An oil diffusion pump needs a floor that closes its steel shell and boils the oil. Heights are from the heated underside. Angles run anticlockwise from above, with the foreline arm at 180°.
- Shell: 456.8 mm outside, wall 4, foot at 22.
- Skirt: 472 outside, wall 3, top at 2.
- Jet stack: foot 426 inside, wall 2, standing at 28, centred within 1. An 8 mm pin at 0°, radius 216.5, aims it. A central M10 rod seats at 34 and enters 13.
- Heaters: three, centred at 60°, 180° and 300°. Each needs four M10 studs, 12 deep: radius 87 and 191 on its centre line, 165 at ±32°.
- Sensing strap, 14 × 3: at 180°, height 8, 18 off centre towards 270°.
- Thermocouple hole, 4 mm: 302°, height 6.
- 8.1 kW, up to 300 °C, 1 bar from below.
- No stud may open the vacuum.
- 150 a year.

The stud holes set the thickness. Each has 16 mm of full thread and 4.5 more of tap drill, so a 34 mm plate keeps 13.5 mm of solid steel between stud and vacuum. Air pressure asks far less: 1.24 × 0.1 × 224² / 34² = 5 MPa in the plain plate.

S235 welds to the steel shell and grows with it. The disc is plasma-cut, then turned, because its steps must locate three round parts. A 448.4 step enters the shell's bore, and a 465.6 step enters the skirt. The bevel runs in under the shell's edge as a weld groove and leaves a 1 mm land for the shell to stand on.

The raised floor is 424 across at its edge, 1 mm inside the jet's foot all round. That edge tapers over the last 9 mm, so a stack lowered from above finds the middle. The strap gets a slot of 18 × 3.2 in the rim, and the thermocouple a well 12 deep.

CAD program (CadQuery, mm):

```python
"""Boiler plate."""

from math import cos, radians, sin
import cadquery as cq

PITCH = {3: 0.5, 4: 0.7, 5: 0.8, 6: 1, 10: 1.5}


def polar(radius, angle, z=0):
    return radius * cos(radians(angle)), radius * sin(radians(angle)), z


INLET = dict(d=596.9, bore=457.2, t=25.4, circle=539.8, holes=16, hole=28.7, groove=474.7, width=9.4, depth=4.6)
SHELL_R = INLET["bore"] / 2 - 0.2
SHELL_T = 4
SHELL_Z = 108
SKIRT_R, SKIRT_T, SKIRT_H = 236, 3, 88
PLATE_Z, PLATE_T, PLATE_BEVEL = 86, 34, 7
FLOOR_Z = PLATE_Z + PLATE_T
GUTTER_Z = FLOOR_Z - 6  # round the floor, for the jet's foot
WELL_D, WELL_DEPTH, WELL_ANGLE, WELL_Z = 4, 12, 302, 92  # thermocouple well, its depth
BRAZE_PLAY = 0.2
JET_T = 2
FOOT_R = 214
FLOOR_R, FLOOR_LEAD = FOOT_R - JET_T / 2 - 1, 9  # the floor's tapered edge leads the foot to the middle
PLATE_TAP = 16
PIN_D = 8
PIN_IN = 10
PIN_X = 216.5
SECTORS = (180, 300, 60)
STUDS = [(165, -32), (165, 32), (87, 0), (191, 0)]  # radius, and angle from the heater's centre line
ALL_STUDS = [polar(r, angle + a) for a in SECTORS for r, angle in STUDS]
STRAP_W, STRAP_T, STRAP_Y, STRAP_FOOT, STRAP_TOP = 14, 3, -18, 94, 161
STRAP = [(-224, STRAP_FOOT), (-260, STRAP_FOOT), (-260, STRAP_TOP - STRAP_T / 2), (-231, STRAP_TOP - STRAP_T / 2)]
STRAP_SLOT = (STRAP_W + 4, STRAP_T + BRAZE_PLAY, STRAP_T / 2)  # in the boiler plate's rim: length, width, corner


def tapped_hole(start, d, depth):
    thread = start.circle(d / 2).extrude(depth)
    drill = start.circle((d - PITCH[d]) / 2).extrude(depth + 3 * PITCH[d])
    return thread.union(drill)


SKIRT_FIT, SHELL_FIT = SKIRT_R - SKIRT_T - 0.2, SHELL_R - SHELL_T - 0.2
PLATE_RIM = [(r, z - PLATE_Z) for r, z in (
    (SKIRT_FIT, PLATE_Z), (SKIRT_FIT, SKIRT_H), (SKIRT_R, SKIRT_H),  # register for the skirt
    (SKIRT_R, SHELL_Z - PLATE_BEVEL), (SHELL_FIT + 1.2, SHELL_Z),  # the bevel runs in under the shell's edge, as the groove of its weld
    (SHELL_FIT, SHELL_Z), (SHELL_FIT, GUTTER_Z - 1), (SHELL_FIT - 1, GUTTER_Z),  # register for the shell
    (FLOOR_R, GUTTER_Z), (FLOOR_R, GUTTER_Z + 2), (FLOOR_R - FLOOR_LEAD, FLOOR_Z))]  # register for the jet

studs = tapped_hole(cq.Workplane("XY").pushPoints(ALL_STUDS), 10, PLATE_TAP)
middle = tapped_hole(cq.Workplane(cq.Plane((0, 0, PLATE_T), (1, 0, 0), (0, 0, -1))), 10, PLATE_TAP)
pin = cq.Workplane("XY", origin=(PIN_X, 0, GUTTER_Z - PLATE_Z)).circle(PIN_D / 2).extrude(-PIN_IN)
slot = (
    cq.Workplane("YZ", origin=(STRAP[0][0], STRAP_Y, STRAP_FOOT - PLATE_Z))
    .rect(*STRAP_SLOT[:2])
    .extrude(-SKIRT_R)
    .edges("|X")
    .fillet(STRAP_SLOT[2])
)
well = (
    cq.Workplane(cq.Plane(polar(SKIRT_R, WELL_ANGLE, WELL_Z - PLATE_Z), (0, 0, 1), polar(1, WELL_ANGLE)))
    .circle(WELL_D / 2)
    .extrude(-WELL_DEPTH)
)

plate = (
    cq.Workplane("XZ")
    .polyline([(0, 0), *PLATE_RIM, (0, PLATE_T)])
    .close()
    .revolve(360, (0, 0, 0), (0, 1, 0))
    .cut(studs)
    .cut(middle)
    .cut(pin)
    .cut(slot)
    .cut(well)
)

result = plate
```
